- The optical bench of an instrument's camera arm. Its broad face stands upright.
- Datum: front end and centreline. The ends are 328 mm apart and meet a nose and an end plate, each on two M4 screws.
- The beam runs 48 mm before the mounts' seats and 68 mm before the saddle.
- Mount feet: rotator at 114 to 146 mm, tube clamp 224 to 244, camera 290 to 316. Each has a central tongue 11.98 mm wide and 2 mm high.
- Focus rail: 9 × 40 mm, centred at 26 mm, seated 1 mm below the other mounts; its slide needs a stop.
- Focus drive: the motor's bracket stands on two M4 screws at 60 mm, 10 and 27 mm to the low side; the home switch on one M3 screw at 18.7 mm, 23 mm to the high side.
- Saddle: 6 mm dowels at 52 and 122 mm and a wire socket at 93 mm, all 28 mm to the low side; M6 screws at 36 and 110 mm, ±20 mm across.
- A cover leaves 77 mm inside.
- Optics: about 1.5 kg, 0.5 kg beyond the saddle.
- 30 a year.

Every optic must meet one line without the fitter steering each mount. Keyways 12 mm wide and 2.5 mm deep take the tongues with 0.02 mm of play, and a 9.02 mm groove sets the focus rail. All are cut parallel to the finished sides. The keyways run 6 mm past each foot, so their rounded ends stay clear.

The interfaces leave 68 - 48 = 20 mm of thickness, and I use the full 77 mm width. With the face upright, gravity bends the bar across that width. Five newtons at 190 mm sag 5 × 190³ / (3 × 69,000 × 761,000) = 0.0002 mm, so 6061 aluminium is ample.

The dowel holes go 8 mm into the back; 70 mm between them holds the arm's angle. Mount screws enter from behind with sunk heads, leaving the saddle's face flat. A 16 mm hole lets the wires through to the saddle, and a pressed pin stops the focus slide.

The part in FreeCAD (millimetres):

```python
"""Right spine, laid flat: x runs from its front end, y from the centreline toward the high side, z out of the face that carries the optics.

The arm's own places count x from the measured spot, 116 mm before the front end, and z from the beam.
"""

import math
import FreeCAD as App
import Part
from FreeCAD import Vector

UP, DOWN, RIGHT, LEFT, BACK, FRONT = (0, 0, 1), (0, 0, -1), (1, 0, 0), (-1, 0, 0), (0, 1, 0), (0, -1, 0)
SIDES = (-1, 1)
PITCH = {1.6: 0.35, 2: 0.4, 2.5: 0.45, 3: 0.5, 4: 0.7, 5: 0.8, 6: 1, 8: 1.25}
CLEARANCE = {1.6: 1.8, 2: 2.4, 2.5: 2.9, 3: 3.4, 4: 4.5, 5: 5.5, 6: 6.6, 8: 9}
COUNTERBORE = {2: 4.4, 2.5: 5, 3: 6.5, 4: 8, 5: 10, 6: 11, 8: 15}
SLIP = 0.02
SEAT_UNDER = 0.02
SWITCH_W = 8
SWITCH_HOLE = 12


def pos(x, y=0, z=0):
    """A place that is moved but not turned."""
    return App.Placement(Vector(x, y, z), App.Rotation())


def frame(origin, z, x=None):
    """A place with its z along the given way."""
    z = Vector(*z)
    if x is None:
        turn = App.Rotation(Vector(0, 0, 1), z)
    else:
        x = Vector(*x)
        turn = App.Rotation(x, z.cross(x), z, "ZXY")
    return App.Placement(Vector(*origin), turn)


def seats(points, way):
    """Places of screw heads that look along way."""
    return [frame(point, way) for point in points]


class Screws:
    """A set of like screws. grip: from the head's seat to the start of the female thread; sunk: depth of the counterbore."""

    def __init__(self, d, length, grip, seats, sunk=0):
        self.d = d
        self.length = length
        self.grip = grip
        self.seats = seats
        self.sunk = sunk

    def on(self, place):
        """The set moved into the frame of place."""
        return Screws(self.d, self.length, self.grip, [place * seat for seat in self.seats], self.sunk)

    def within(self, place):
        """The set as a piece that stands at place sees it."""
        return self.on(place.inverse())


SWITCH_SCREW = Screws(3, 12, SWITCH_W, [pos(SWITCH_HOLE, 0, SWITCH_W)])
SPOT_Y = -30
UPRIGHT_D = 80
UPRIGHT_Y = 114
HEAD_T = 18
HEAD_Y = UPRIGHT_Y - UPRIGHT_D / 2 - HEAD_T
ARM_W = 80
ARM_BACK = -68
ARM_START = 116
ARM_END = 444
COVER_T = 1.5
SPINE_W, SPINE_T = ARM_W - 2 * COVER_T, 20
BENCH = ARM_BACK + SPINE_T  # the spine's face, on which the optics stand
SPINE = pos(ARM_START, 0, BENCH)
KEY_W = 12
KEYWAY_DEEP = 2.5
KEYWAY_OVER = 6
CABLE_X = 209
CABLE_HOLE_D = 16
LOW_SIDE = -28  # the y of the arm's socket and dowels
CABLE_HOLE = pos(CABLE_X, LOW_SIDE, BENCH)
COVER_SCREW_X, COVER_SCREW_PITCH = 123, 104
COVER_SCREWS = Screws(4, 8, COVER_T, [frame((COVER_SCREW_X + k * COVER_SCREW_PITCH, side * ARM_W / 2, ARM_BACK + 6), (0, side, 0)) for k in range(3) for side in SIDES])
NOSE = pos(ARM_START)
NOSE_L = 27
NOSE_SCREWS = Screws(4, 16, 8, seats([(-8, side * 18, BENCH - 11) for side in SIDES], LEFT), sunk=NOSE_L)
END_PLATE, END_PLATE_T = pos(ARM_END), 3
END_PLATE_SCREWS = Screws(4, 10, END_PLATE_T, seats([(END_PLATE_T, side * 18, BENCH - 6) for side in SIDES], RIGHT))
SADDLE_X = 198
SADDLE_T = HEAD_Y - SPOT_Y + ARM_BACK
SADDLE = pos(SADDLE_X, 0, ARM_BACK - SADDLE_T)
SADDLE_SCREWS = Screws(6, 20, 10, seats([(x, side * 20, SADDLE_T - 10) for x in (-46, 28) for side in SIDES], DOWN), sunk=SADDLE_T - 10)
DOWELS, DOWEL_D, DOWEL_L, DOWEL_OUT = (-30, 40), 6, 32, 8  # they pass through the saddle into the spine and into the plate that carries the arm
SADDLE_DOWELS = [pos(x, LOW_SIDE) for x in DOWELS]
ANALYZER = frame((230, 0, 0), RIGHT, BACK)
ROTATOR_L = 32


def foot_screws(apart, z):
    """Two screws from the spine's back into the foot of a mount."""
    return Screws(4, 20, 12, seats([(side * apart / 2, BENCH - 12, z) for side in SIDES], FRONT), sunk=SPINE_T - 12)


ROTATOR_SCREWS = foot_screws(40, ROTATOR_L / 2)
HOLDER = frame((340, 0, 0), RIGHT, BACK)
HOLDER_T = 20
HOLDER_SCREWS = foot_screws(28, HOLDER_T / 2)
CAMERA_X = 402
CAMERA = frame((CAMERA_X, 0, 0), RIGHT, BACK)
CAMERA_FOOT = (4, 30)
CAMERA_FOOT_SCREWS = foot_screws(24, sum(CAMERA_FOOT) / 2)
FOCUS_RANGE = (-1, 5)
SLIDE = pos(141, 0, BENCH)  # the middle of the carriage, on the spine
FOCUS_GUIDE_W, FOCUS_GUIDE_L = 9, 40
FOCUS_SEAT = 1  # the rail lies this deep in a groove of the spine, and the carriage in one of the carrier: they set the objective on the beam
FOCUS_RAIL = pos(1, 0, -FOCUS_SEAT)
FOCUS_RAIL_SCREWS = Screws(3, 8, 3, [pos(side * 10, 0, 3) for side in SIDES], sunk=3.5)
CARRIER_X = (-21, 17)
CARRIER_LUG = (10, 14, (0.5, 20))
FOCUS_WALL_X = CARRIER_X[1] + FOCUS_RANGE[1]
FOCUS_FOOT = (20, (-36, 10), 6)
FOCUS_FOOT_SCREWS = Screws(4, 12, FOCUS_FOOT[2], [pos(FOCUS_WALL_X + 13, y, FOCUS_FOOT[2]) for y in (-27, -10)])
FOCUS_SWITCH = frame((CARRIER_X[1] - CARRIER_LUG[0] + FOCUS_RANGE[0] - 0.3, 23, 0), UP, LEFT)
FOCUS_PIN_D = 4
FOCUS_PIN_IN = 6
FOCUS_PIN = pos(CARRIER_X[1] - CARRIER_LUG[0] + FOCUS_RANGE[0] - FOCUS_PIN_D / 2, -23, -FOCUS_PIN_IN)


def block(x, y, z, r=0):
    """A box over three ranges (one number: that width about zero), its upright edges rounded by r."""
    (x0, x1), (y0, y1), (z0, z1) = [sorted(v) if isinstance(v, tuple) else (-v / 2, v / 2) for v in (x, y, z)]
    box = Part.makeBox(x1 - x0, y1 - y0, z1 - z0, Vector(x0, y0, z0))
    if r:
        upright = [e for e in box.Edges if e.BoundBox.XLength < 0.01 and e.BoundBox.YLength < 0.01]
        box = box.makeFillet(r, upright)
    return box


def rods(d, start, end, at):
    """Cylinders from start to end along the z of each place."""
    shapes = []
    for place in at:
        cylinder = Part.makeCylinder(d / 2, abs(end - start))
        cylinder.Placement = place * pos(0, 0, min(start, end))
        shapes.append(cylinder)
    return shapes


def clear(*sets):
    """Clearance holes, with counterbore, for sets of screws."""
    holes = []
    for screws in sets:
        holes += rods(CLEARANCE[screws.d], 0, -screws.grip, screws.seats)
        if screws.sunk:
            holes += rods(COUNTERBORE[screws.d], 0, screws.sunk, screws.seats)
    return holes


def thread_depth(screws):
    """From the head's seat to the end of a blind thread, a pitch and a half past the screw's tip."""
    return screws.length + math.ceil(3 * PITCH[screws.d]) / 2


def tap(*sets):
    """Blind tapped holes for sets of screws, with the drill's run-out."""
    holes = []
    for screws in sets:
        pitch = PITCH[screws.d]
        end = thread_depth(screws)
        holes += rods(screws.d, -screws.grip, -end, screws.seats)
        holes += rods(screws.d - pitch, -end, -end - 2 * pitch, screws.seats)
    return holes


spine = block((0, ARM_END - ARM_START), SPINE_W, (-SPINE_T, 0))

# a keyway for each mount, the cable hole and the holes for saddle, nose, end plate and cover
cuts = []
for mount, (start, end) in ((ANALYZER, (0, ROTATOR_L)), (HOLDER, (0, HOLDER_T)), (CAMERA, CAMERA_FOOT)):
    x = (SPINE.inverse() * mount).Base.x
    cuts.append(block((x + start - KEYWAY_OVER, x + end + KEYWAY_OVER), KEY_W, (-KEYWAY_DEEP, 0), r=5))
cuts += rods(CABLE_HOLE_D, 0, -SPINE_T, [SPINE.inverse() * CABLE_HOLE])
cuts += rods(DOWEL_D + SLIP, SADDLE_T, DOWEL_L - DOWEL_OUT + 2, [SPINE.inverse() * SADDLE * dowel for dowel in SADDLE_DOWELS])
cuts += tap(*[screws.within(SPINE) for screws in (COVER_SCREWS, NOSE_SCREWS.on(NOSE), END_PLATE_SCREWS.on(END_PLATE), SADDLE_SCREWS.on(SADDLE))])

cuts += clear(*[screws.within(SPINE) for screws in (ROTATOR_SCREWS.on(ANALYZER), HOLDER_SCREWS.on(HOLDER), CAMERA_FOOT_SCREWS.on(CAMERA))])
cuts += tap(*[screws.on(SLIDE).within(SPINE) for screws in (FOCUS_RAIL_SCREWS.on(FOCUS_RAIL), FOCUS_FOOT_SCREWS, SWITCH_SCREW.on(FOCUS_SWITCH))])
groove = block(FOCUS_GUIDE_L + 8, FOCUS_GUIDE_W + SLIP, (0, FOCUS_SEAT), r=3.5)
cuts.append(groove.translated((SPINE.inverse() * SLIDE * FOCUS_RAIL).Base))
cuts += rods(FOCUS_PIN_D - SEAT_UNDER, -2, FOCUS_PIN_IN, [SPINE.inverse() * SLIDE * FOCUS_PIN])

for shape in cuts:
    spine = spine.cut(shape)

result = spine.removeSplitter()
Part.show(result)
```
